This is the upper cover of a reception robot's console; its face slopes 36.5°. Datum: the middle of the screen's lower edge; u right, v up the face, w out.

The face runs from v −127 to 196, between cheeks at u ±138. Each cheek brings three M3 screws at (v, w) (23, −12), (173, −12) and (−130, −32). The lower cover's rim is level, 123 mm below the datum; a back sheet meets the brow at w −24.

It holds a flush screen (glass 214 x 136 x 2, body 198 x 122, 11 deep with the glass, and a 50 x 40 board 5 deep behind it), pressed with 30 N and held by two clamps, which cross its back at u ±40 and bear on the cover at w −11; 18 mm lenses at (±66.5, 160), in rings whose 21 mm seats enter the cover, with microphones between; a card reader, 76 x 34, at (−67.5, −41), w −16, for an ID-1 card (85.6 x 54) stood on its long edge; and a fingerprint reader, 21 x 24, at (75, −93), w −17. 150 a year.

The cover needs a ledge, deep hollows and ten screw bosses on exact places. A formed sheet would need most of these glued in, so this piece is moulded in ABS even at 150 a year, and painted.

The mould opens square to the face. The deep hollows widen outward, and the bosses stand along the pull and have draft. Walls are 3 mm, with 1.5 mm radii at the inner roots.

The screen's rebate is 3 mm deep: 2 of glass and 1 of squeezed foam. A rib round the screen's body stiffens the ledge against a finger's push, and the clamps bear on its edge.

The card stands in a well 90 x 18 mm and 18 deep, and leans back towards a slope over the reader. It slides to the well's lower wall, so that wall decides how much of the reader it covers. With the well below the slope, its middle at v −87.5, the card would reach v −42 at most and cover no more than 16 of the reader's 34 mm, too little to count on a read. So the well is sunk into the slope's foot, its middle at v −71.5. There the lower wall stops the card at v −79; its upper edge reaches v −28.5 or higher, and it covers at least 29 of the 34. The well's outside stays 2.5 mm clear of the reader's lower edge. The finger dish narrows to its floor at w −17, so it leads the fingertip to the sensor.

At each end a flange 18 mm high takes the inserts for the cheeks' screws. Its draft thins it from 3.9 mm at the face to 3.2 at the lowest insert.

CAD program (CadQuery, mm):

```python
"""Console top."""

import math
import cadquery as cq

PILOT = {2.2: 1.7, 2.9: 2.3}  # pilots of thread-forming screws


def pair(x, y=0):
    return [(x, y), (-x, y)]


def lean(height, angle):
    return height * math.tan(math.radians(angle))


FACE_SLOPE, FACE_ORIGIN = 36.5, (0, -50, 1060)
FACE = cq.Location(FACE_ORIGIN, (1, 0, 0), FACE_SLOPE)  # origin in the middle of the screen's lower edge
SIDE = cq.Plane(FACE.inverse * cq.Plane.named("YZ").location)  # the console's side view, in the face's frame
HEAD_HALF = 148
CHEEK_W = 10
HEAD_WALL = 3
HEAD_SEAM = 937
HEAD_GAP = 0.3
HEAD_FRONT, HEAD_BACK, FACE_LOW, FACE_HIGH, HEAD_BROW = -144, 112, -127, 196, 42
NOSE_R, BROW_R, NAPE_R = 25, 8, 24
ROOT_R = HEAD_WALL / 2  # inside corners under the console's top
BROW_SEAM = 24
FLANGE_T = 4
FLANGE_H = 18
INSERT_HOLE = 4
DRAFT = 1
END_DRAFT = 0.6
BROW_DRAFT = 3
TRAY_DRAFT = 10
TRIM_INSET = 6
TRIM_W = 12
GLASS, LCD, LCD_PLAY = (214, 136, 2), (198, 122, 11), 2.5
SCREEN_AT = (0, GLASS[1] / 2)
GASKET_SQUEEZED = 1
REBATE = GLASS[2] + GASKET_SQUEEZED
LENS_AT = pair(66.5, 160)
LENS_SEAT = 21
CAMERA_DEPTH, CAMERA_SCREWS = 14, [(14, 14), (-14, -14)]
GRILLE_V, GRILLE_PITCH, GRILLE_D, MIC_DEPTH, MIC_SCREWS = 160, 4, 1.2, 8, pair(45)
GRILLE_FIELD, BROW_GROOVE, BROW_GROOVE_V, DETAIL_DEPTH = (94, 24), (238, 3), 186, 0.6
TRAY_X, TRAY_W, TRAY_LINE, TRAY_WELL, WELL_V = -67.5, 101, [(-19, 0), (-73, -15), (-100, 0)], (90, 18, 18), -71.5  # takes an ID-1 card, 85.6 x 54, on its long edge; the well's lower wall stops it over the reader
WELL_MARK, WELL_MARK_PITCH, WELL_MARK_DEPTH = (7, 2), 17, 13
READER_AT, READER_DEPTH, READER_SCREWS = (TRAY_X, -41), 16, pair(33)
DISH_AT, DISH_RADII, DISH_FLOOR_AT, DISH_FLOOR_RADII, DISH_DEPTH = (73, -73), (37, 41), (75, -93), (22, 20), 17
FINGER_SIZE = (21, 24)
FINGER_DEPTH = 25
FINGER_SCREWS = pair(17)


def moved_by(places, at):
    return [(x + at[0], y + at[1]) for x, y in places]


def rounds(d, z0, z1, at):
    """Round holes from z0 to z1."""
    return cq.Workplane(origin=(0, 0, z0)).pushPoints(at).circle(d / 2).extrude(z1 - z0)


def pads(w, h, z0, z1, r=0, at=((0, 0),)):
    """Rectangular pads or pockets from z0 to z1, with corners of radius r."""
    blocks = cq.Workplane(origin=(0, 0, z0)).pushPoints(at).rect(w, h).extrude(z1 - z0)
    return blocks.edges("|Z").fillet(r) if r else blocks


def slots(w, h, z0, z1, at):
    return cq.Workplane(origin=(0, 0, z0)).pushPoints(at).slot2D(w, h).extrude(z1 - z0)


def drafted(w, h, r, root, tip, draft=DRAFT, at=(0, 0)):
    """A moulded pad or pocket, which narrows from the height of its root to that of its tip."""
    outline = cq.Sketch().rect(w, h)
    if r:
        outline = outline.vertices().fillet(r).reset()
    plane = cq.Plane(origin=(at[0], at[1], root), xDir=(1, 0, 0), normal=(0, 0, 1 if tip > root else -1))
    return cq.Workplane(plane).placeSketch(outline).extrude(abs(tip - root), taper=draft)


def moulded_bosses(body, d, at, root, tip):
    """Drafted bosses for thread-forming screws, which hang from the wall and are cored down to it."""
    high = root - tip
    boss = cq.Solid.makeCone(1.05 * d + lean(high, DRAFT), 1.05 * d, high, cq.Vector(0, 0, root), cq.Vector(0, 0, -1))
    core = cq.Solid.makeCone(PILOT[d] / 2 + 0.05, PILOT[d] / 2 + 0.05 - lean(high, END_DRAFT), high - 0.5,
                             cq.Vector(0, 0, tip), cq.Vector(0, 0, 1))
    places = cq.Workplane().pushPoints(at)
    return (
        body
        .union(places.eachpoint(lambda loc: boss.moved(loc), True))
        .cut(places.eachpoint(lambda loc: core.moved(loc), True))
    )


def on_face(v, w=0):
    """y, z of a point v up the console's face and w out of it."""
    return (FACE * cq.Location((0, v, w))).toTuple()[0][1:]


HEAD_LINE = [(HEAD_FRONT, HEAD_SEAM + HEAD_GAP), on_face(FACE_LOW), on_face(FACE_HIGH),
             on_face(FACE_HIGH + lean(HEAD_BROW, BROW_DRAFT), -HEAD_BROW), (HEAD_BACK, HEAD_SEAM + HEAD_GAP)]
SHELL_HALF = HEAD_HALF - CHEEK_W


def along_head(edge, far, inset=TRIM_INSET + TRIM_W / 2):
    """y, z of a point inside the console's side view, so far along one of its edges."""
    start, end = cq.Vector(*HEAD_LINE[edge]), cq.Vector(*HEAD_LINE[(edge + 1) % 5])
    way = (end - start).normalized()
    return (start + way * far + cq.Vector(way.y, -way.x) * inset).toTuple()[:2]


TOP_SCREWS = [along_head(0, 18), along_head(1, 150), along_head(1, 300)]


def head_prism(inset=0):
    """The side view as a solid in the face's frame; it is open below."""
    side = cq.Workplane(SIDE).polyline(HEAD_LINE[::-1]).close()
    if inset:
        side = side.offset2D(-inset, "intersection")
    prism = side.extrude(HEAD_HALF, both=True)
    for corner, r in zip(HEAD_LINE[1:4], (NOSE_R, BROW_R, NAPE_R)):
        if r > inset:
            nearest = cq.selectors.NearestToPointSelector(SIDE.toWorldCoords(corner).toTuple())
            prism = prism.edges("|X").edges(nearest).fillet(r - inset)
    if inset:
        floor = prism.faces(cq.selectors.DirectionMinMaxSelector(SIDE.yDir, False)).val()
        prism = prism.union(cq.Workplane(obj=cq.Solid.extrudeLinear(floor, SIDE.yDir * (-2 * inset))))
    return prism


def tray_wedge(grow):
    (v0, _), (v1, deep), (v2, _) = TRAY_LINE
    mouth = -2 if grow else 1
    section = (
        cq.Workplane("YZ", origin=(TRAY_X, 0, 0))
        .polyline([(v2, 0), (v1, deep), (v0, 0), (v0, 8), (v2, 8)])
        .close()
    )
    if grow:
        section = section.offset2D(grow, "intersection")
    w, h, floor = TRAY_WELL
    wedge = (
        section.extrude(TRAY_W, both=True)
        .edges("|X").edges("<Z").fillet(10 + grow)
        .intersect(drafted(TRAY_W + 2 * grow, 200, 0, mouth, 2 * deep, TRAY_DRAFT, (TRAY_X, v1)))
        .union(drafted(w + 2 * grow, h + 2 * grow, 3 + grow, mouth, -floor - grow, 4, (TRAY_X, WELL_V)))
    )
    if not grow:  # three marks in the well's wall; they run out at its mouth
        marks = [(TRAY_X + k * WELL_MARK_PITCH, WELL_V + h / 2 - WELL_MARK[1] / 3) for k in (-1, 0, 1)]
        wedge = wedge.union(pads(*WELL_MARK, -WELL_MARK_DEPTH, 1, at=marks))
    return wedge


def finger_dish(grow):
    rims = []
    for w in (-2 if grow else 1, -DISH_DEPTH - grow):
        down = -(w + grow * 2 / 3) / DISH_DEPTH
        x, v, a, b = (rim + (floor - rim) * down for rim, floor in zip(DISH_AT + DISH_RADII, DISH_FLOOR_AT + DISH_FLOOR_RADII))
        rims.append(cq.Wire.makeEllipse(a + grow, b + grow, cq.Vector(x, v, w), cq.Vector(0, 0, 1), cq.Vector(1, 0, 0)))
    return cq.Workplane(obj=cq.Solid.makeLoft(rims, False))


def face_hollows():
    """What is sunk into the console's face: the screen's rebate, the card tray with its well, the finger dish, the grille's field, the brow's groove."""
    return [
        pads(GLASS[0] + 0.6, GLASS[1] + 0.6, -REBATE, 1, 0, [SCREEN_AT]),
        tray_wedge(0),
        finger_dish(0),
        slots(*GRILLE_FIELD, -DETAIL_DEPTH, 1, [(0, GRILLE_V)]),
        slots(*BROW_GROOVE, -DETAIL_DEPTH, 1, [(0, BROW_GROOVE_V)]),
    ]


def top_moulding():
    """The console's top as it leaves the mould, its face on z = 0."""
    grille = [(i * GRILLE_PITCH, GRILLE_V + j * GRILLE_PITCH) for j in range(-2, 3) for i in range(-10 + abs(j) // 2, 11 - abs(j) // 2)]
    room = (
        drafted(2 * (SHELL_HALF - FLANGE_T + lean(100, END_DRAFT)), 600, 0, -100, 0, END_DRAFT)
        .intersect(head_prism(HEAD_WALL))
        .faces("<X or >X").edges().fillet(ROOT_R)
    )
    top = (
        drafted(2 * (SHELL_HALF - 0.1), 600, 0, 1, -100, END_DRAFT)
        .intersect(head_prism())
        .cut(room)
        .cut(head_prism(FLANGE_H))  # leaves a flange at each end
        .cut(pads(2 * HEAD_HALF, 300, -100, -BROW_SEAM, at=[(0, 150)]))
    )

    # ledge and rib for the screen
    w, h = GLASS[0] + 6, GLASS[1] + 6
    ledge_root = cq.selectors.BoxSelector(
        (-w / 2 - 1, SCREEN_AT[1] - h / 2 - 1, -HEAD_WALL - 0.5),
        (w / 2 + 1, SCREEN_AT[1] + h / 2 + 1, -HEAD_WALL + 0.5),
        boundingbox=True,
    )
    top = top.union(pads(w, h, -REBATE - 2.5, -1, 3, [SCREEN_AT])).edges(ledge_root).fillet(ROOT_R)
    top = (
        top
        .union(drafted(LCD[0] + 7, LCD[1] + 7, 4, -REBATE - 2, -LCD[2], at=SCREEN_AT))
        .cut(drafted(LCD[0] + LCD_PLAY, LCD[1] + LCD_PLAY, 2, -LCD[2], 0, at=SCREEN_AT))
    )

    # walls of the card tray and the finger dish, rounded where they meet the underside
    hollow_roots = cq.selectors.BoxSelector((-125, -120, -4.5), (120, -15, -2.5), boundingbox=True)
    top = top.union(tray_wedge(HEAD_WALL)).union(finger_dish(HEAD_WALL)).edges(hollow_roots).fillet(ROOT_R)

    top = moulded_bosses(top, 2.2, moved_by(READER_SCREWS, READER_AT), -8.5, -READER_DEPTH)
    top = moulded_bosses(top, 2.2, moved_by(FINGER_SCREWS, DISH_FLOOR_AT), -DISH_DEPTH - 2, -FINGER_DEPTH)
    top = moulded_bosses(top, 2.2, [p for at in LENS_AT for p in moved_by(CAMERA_SCREWS, at)], -2, -CAMERA_DEPTH)
    top = moulded_bosses(top, 2.2, moved_by(MIC_SCREWS, (0, GRILLE_V)), -2, -MIC_DEPTH)
    for hollow in face_hollows():
        top = top.cut(hollow)
    return (
        top
        .cut(pads(FINGER_SIZE[0] + 0.5, FINGER_SIZE[1] + 0.5, -FINGER_DEPTH, 1 - DISH_DEPTH, 3, [DISH_FLOOR_AT]))
        .cut(rounds(LENS_SEAT + 0.2, -HEAD_WALL - 1, 1, LENS_AT))
        .cut(rounds(GRILLE_D, -HEAD_WALL - 1, 1, grille))
    )


top = top_moulding()
for side in (1, -1):
    top = top.cut(
        cq.Workplane(SIDE)
        .workplane(offset=side * (SHELL_HALF - HEAD_GAP))
        .pushPoints(TOP_SCREWS)
        .circle(INSERT_HOLE / 2)
        .extrude(3 * FLANGE_T / 2, both=True)
    )

result = top
```
